Four cross beams carry the machines on our generator set's skid, and I want one part for all four places. Each spans the 1,388 mm between the skid's side plates, with its top at 465 mm above ground.

Three of them carry two rubber mounts each, 360 mm either side of the centre line; a mount may load it with 800 kg. The fourth carries the much lighter radiator, at 533 mm either side. All these stand on pads 110 mm wide across the beam and 180 mm long. On one beam a mains inlet is also held by two M5 screws on the beam's middle line, 495 and 585 mm from the set's centre.

The tank's deck lies at 338 mm above ground. Cables and a 22 mm high cable duct cross it under the beams. Expect damp, oil and transport jolts. Yearly need: 480.

A channel with its back upward gives the pads a flat seat and leaves nothing for water or oil to collect in. It is laser-cut and folded from 6 mm S235, 160 mm wide, 100 mm high and 1,388 mm long, to fit between the side plates.

With 8 mm inside radii, 132 mm of the top stays flat. The 110 mm pads therefore have 11 mm on each side for their welds.

The mounts stand 334 mm from the side plates. Taken as simply supported, the beam sees 7,850 N × 334 mm / 30,400 mm³ = 86 MPa, against a yield of 235.

The legs end at 365 mm above ground. That is 27 mm over the deck, so the 22 mm duct passes beneath.

Two M5 threads for the mains inlet are in every beam, though only one uses them. That keeps a single part for the four places, and the 6 mm back is thick enough to tap directly.

The part in FreeCAD (millimetres):

```python
"""Bearer. z = 0 is its top, 465 mm above ground; y = 0 is the set's centre line, x = 0 the beam's middle line."""

import FreeCAD as App
import Part
from FreeCAD import Vector

SIDES = -1, 1
WEB_T = 6
WEB_Y = 700
WEB_R = 8
INNER_Y = WEB_Y - WEB_T
INLET_Y = 540
INLET_SCREWS = [(0, s * 45) for s in SIDES]
WIDTH = 160
HEIGHT = 100


def rounded_block(w, top, r):
    """A block along y from z = -HEIGHT to top, with its two long top edges rounded."""
    block = Part.makeBox(w, 2 * INNER_Y, HEIGHT + top, Vector(-w / 2, -INNER_Y, -HEIGHT))
    edges = [e for e in block.Edges
             if abs(e.CenterOfMass.z - top) < 1e-6 and abs(e.CenterOfMass.y) < 1e-6]
    return block.makeFillet(r, edges)


# WEB_R is the inside radius of the folds
outside = rounded_block(WIDTH, 0, WEB_R + WEB_T)
inside = rounded_block(WIDTH - 2 * WEB_T, -WEB_T, WEB_R)
bearer = outside.cut(inside)

holes = [Part.makeCylinder(5 / 2, WEB_T + 2, Vector(x, INLET_Y + y, -WEB_T - 1)) for x, y in INLET_SCREWS]
bearer = bearer.cut(holes)

result = bearer
Part.show(result)
```
